Close the opening at the back of a robot's cast-iron turret, through which its waist motor is fitted and changed. The opening lies in a flat face that slopes at 60°. Measured from a point on that face, with x up the slope and y across, it runs from x −158 to 158 and y −72 to 73 mm, with a flat rim about 15 mm wide that can be tapped. The motor stands upright and sticks out of the face: its highest corner reaches 75 mm out near x −5, y 4, its encoder 69 mm near x 34, and its flanks at y −61 and y 69 reach 41 mm. Coolant splash and oil mist must stay out, with a 1 mm rubber gasket in the joint. The part carries no load besides its own weight; 400 are made a year.

A motor that leans out of a sloping face needs a deep, lopsided dome, and at 400 a year a sand casting gives that shape without a costly tool. I use A356 with walls of about 3.5 to 5.5 mm, cast over one core.

The dome is 94 mm high and 89 mm inside, which leaves about 15 mm over the motor's highest corner. It leans in from the top, the bottom and the −y side, but stands almost upright on the +y side, where the motor's flank passes within 2 mm of the wall.

The flange is 344 × 178 mm and 9 mm thick, milled flat on the joint. Eight M6 screws, four along each long side at 100 mm pitch, press the gasket. Their 12.5 mm spot faces bite into the dome's foot and leave just under 3 mm of wall at the thinnest place. On the upright +y side the two at x ±50 run most of the way up the dome as shallow grooves, so the cutter needs a reach of 86 mm. With no load on the hood I accept that.

The model, in FreeCAD:

```python
"""Rear hood."""

import math

import FreeCAD as App
import Part
from FreeCAD import Vector

STOCK = 2.5  # machining allowance on castings
CLEAR = {3: 3.4, 4: 4.5, 5: 5.5, 6: 6.6, 8: 9, 10: 11, 12: 13.5, 14: 15.5, 16: 18}
HEAD = {3: (5.5, 2.5), 4: (7, 3), 5: (8.5, 4), 6: (10, 5), 8: (13, 6), 10: (16, 8), 12: (18, 10), 14: (21, 12)}  # ISO 4762: head, key

SLOPE_L = 344
SLOPE_W = 178
SLOPE_SCREWS = [(x, y) for y in (-81, 81) for x in (-150, -50, 50, 150)]


def oblong(z, x0, x1, y0, y1, r):
    """A rectangular wire with rounded corners at height z."""
    centres = [(x1 - r, y1 - r), (x0 + r, y1 - r), (x0 + r, y0 + r), (x1 - r, y0 + r)]
    arcs = []
    for i, (x, y) in enumerate(centres):
        angles = [math.radians(90 * i + turn) for turn in (0, 45, 90)]
        arcs.append([Vector(x + r * math.cos(a), y + r * math.sin(a), z) for a in angles])
    edges = []
    for arc, following in zip(arcs, arcs[1:] + arcs[:1]):
        edges.append(Part.Arc(*arc).toShape())
        edges.append(Part.LineSegment(arc[2], following[0]).toShape())
    return Part.Wire(edges)


def lofted(table):
    return Part.makeLoft([oblong(*row) for row in table], True, True)


def sunk_holes(points, size, top, seat):
    """A cover's screw holes, counterbored from the height top down to seat."""
    tools = []
    for x, y in points:
        tools.append(Part.makeCylinder(CLEAR[size] / 2, seat + 2, Vector(x, y, -1)))
        tools.append(Part.makeCylinder((HEAD[size][0] + 2.5) / 2, top - seat, Vector(x, y, seat)))
    return tools


FLANGE_SEAT = 8

a, b = SLOPE_L / 2, SLOPE_W / 2
rows = [(6, -165, 163, -77, 77, 11), (58, -100, 130, -66, 76, 14), (88, -44, 86, -50, 75, 14), (94, -30, 72, -40, 68, 12)]
rooms = [(-STOCK, -160, 158, -72, 72.5, 6), (8, -157, 156, -71, 72, 6), (56, -96, 126, -61, 71, 9), (85, -42, 82, -46, 70.3, 9), (89, -30, 72, -40, 66, 8)]
flange = lofted([(-STOCK, -a, a, -b, b, 12), (9, 0.5 - a, a - 0.5, 0.5 - b, b - 0.5, 12)])
dome = lofted(rows)
room = lofted(rooms)
blank = flange.fuse(dome).cut(room)

# joint face
joint_face = Part.makeBox(SLOPE_L + 4, SLOPE_W + 4, STOCK + 1, Vector(-a - 2, -b - 2, -STOCK - 1))
part = blank.cut(joint_face)

# screw holes
for tool in sunk_holes(SLOPE_SCREWS, 6, 94, FLANGE_SEAT):
    part = part.cut(tool)

result = part.removeSplitter()
Part.show(result)
```
